The lower half of a quadcopter's removable battery pack: it holds the cell and locks the pack into the frame. Origin: middle of the duct rims' plane, z up, +y to the rear. The pack slides in from the rear.

- Cell: 20 x 25 x 8 mm, at most 20.5 x 26, swelling 1 mm in height.
- Lid: plate 22.4 x 28, corner radius 1.6, centred at y 5.1, underside at z -9.2. Its rim, 21.4 x 27, enters by 1.0, the last 0.3 tapered, and is welded there.
- Frame: side walls at x ±11.35; stops at y -8.9; skids at x ±9.1 with tops at z -19.05. Below them is a cross floor, top at z -22.65, 1.4 thick, front edge at y 9, rear edge at y 14.

A hand pushes or pulls the pack with 30 N. It must hold against the pull, yet release to one thumb without tools. Humid rooms. 100,000 a year.

A latch that flexes at every battery change wants a tough plastic, so the tray is PA6, injection moulded with the latch in one piece. Walls are 0.7 mm. The mouth is 21 x 26.6 mm, which leaves the lid's rim 0.2 mm a side to melt, and the drafted floor still takes the largest cell.

The latch is a tongue 7 mm wide and about 1.3 mm thick, rooted at the nose and running back under the tray past its rear end. Its barb ramps over the frame's floor and drops 0.7 mm in front of it. A 30 N pull acts below the tongue's centre: 30 x 1.27/2.06 + 30/9.3 = 22 MPa. It turns the barb down, deeper into its hold.

A thumb on three small ribs lifts the free end. The 2.2 mm gap above gives the barb room to clear, and then the tray's floor stops the tongue. That gap needs one slide, drawn to the rear.

CAD program (CadQuery, mm):

```python
"""Battery tray."""

from math import radians, tan
import cadquery as cq

DRAFT = 0.7
SLOPE = tan(radians(DRAFT))
DUCT_BOTTOM = -8.4
BAR_Y = (9, 14)
LEAD_IN = 0.3
CELL = (20, 25, 8)
SWELLING = 1
CELL_PLAY = (1, 1.6)  # at the seam; the floor still takes the largest cell, 20.5 x 26
PACK_WALL, PACK_R, PACK_FRONT, PACK_TOP = 0.7, 1.6, -8.9, DUCT_BOTTOM - 0.1
PACK_W, PACK_L = (size + play + 2 * PACK_WALL for size, play in zip(CELL, CELL_PLAY))
PACK_REAR = PACK_FRONT + PACK_L
SEAM = PACK_TOP - PACK_WALL
PACK_BOTTOM = SEAM - SWELLING - CELL[2] - PACK_WALL
PACK_Y = PACK_FRONT + PACK_L / 2
LATCH_W, LATCH_T, LATCH_GAP, LATCH_ROOT, LATCH_END = 7, 1.3, 2.2, 3.4, 21  # a tongue under the tray; the thumb presses its end
LATCH_Z = PACK_BOTTOM - LATCH_GAP - LATCH_T
CRADLE_FLOOR = LATCH_Z - 0.25
CATCH_GRIP, CATCH_L, CATCH_PLAY = 0.7, 3, 0.25
THUMB_RIBS, THUMB_PITCH, THUMB_H = 3, 1.8, 0.5


def drafted(width, length, z_wide, z_narrow, at, radius):
    """A block that is width x length at z_wide and tapers by the draft toward z_narrow."""
    less = abs(z_narrow - z_wide) * SLOPE
    wide = cq.Sketch().rect(width, length).vertices().fillet(radius)
    narrow = cq.Sketch().rect(width - 2 * less, length - 2 * less).vertices().fillet(radius - less)
    return (
        cq.Workplane("XY", origin=(*at, z_wide))
        .placeSketch(wide, narrow.moved(cq.Location(cq.Vector(0, 0, z_narrow - z_wide))))
        .loft(ruled=True)
    )


def tray_room():
    room = drafted(PACK_W - 2 * PACK_WALL, PACK_L - 2 * PACK_WALL, SEAM, PACK_BOTTOM + PACK_WALL, (0, PACK_Y), PACK_R - PACK_WALL)
    return room.faces("<Z").edges().fillet(0.7)


def latch_gap():
    """Side view of the room between the tongue and the tray, which widens toward the rear."""
    root, top, taper = PACK_FRONT + LATCH_ROOT, LATCH_Z + LATCH_T, 0.13
    return [(LATCH_END, top - taper), (root + 1, top + taper), (root, top + 1.1), (root, PACK_BOTTOM - 2 * taper), (PACK_REAR - 1.7, PACK_BOTTOM)]


tray = drafted(PACK_W, PACK_L, SEAM, PACK_BOTTOM, (0, PACK_Y), PACK_R).faces("<Z").edges().fillet(1.4)

# The latch's tongue hangs from the nose, whose slant leads it into the cradle
inside = PACK_BOTTOM + PACK_WALL + LEAD_IN
tongue = (
    cq.Workplane("YZ")
    .polyline([(PACK_FRONT + LEAD_IN, inside), (PACK_FRONT + LATCH_ROOT - 0.2, LATCH_Z), (LATCH_END, LATCH_Z), *latch_gap(),
               (PACK_REAR - 1.7, inside)])
    .close()
    .extrude(LATCH_W / 2, both=True)
)

# The barb ramps over the cradle's floor, and stands square in front of it
face, tip = BAR_Y[0] - CATCH_PLAY, CRADLE_FLOOR - CATCH_GRIP
barb = (
    cq.Workplane("YZ")
    .polyline([(face - CATCH_L, LATCH_Z), (face - 0.4, tip), (face, tip), (face, LATCH_Z)])
    .close()
    .extrude(LATCH_W / 2, both=True)
)

# Thumb ribs: 1.5 mm of travel here lifts the barb clear, and the tray's floor stops the tongue
ribs = (
    cq.Workplane("XY", origin=(0, LATCH_END - 0.8 - THUMB_PITCH, LATCH_Z))
    .rarray(1, THUMB_PITCH, 1, THUMB_RIBS)
    .slot2D(LATCH_W - 0.6, 0.8)
    .extrude(-THUMB_H)
)

result = tray.union(tongue.union(barb)).cut(tray_room()).union(ribs)
```
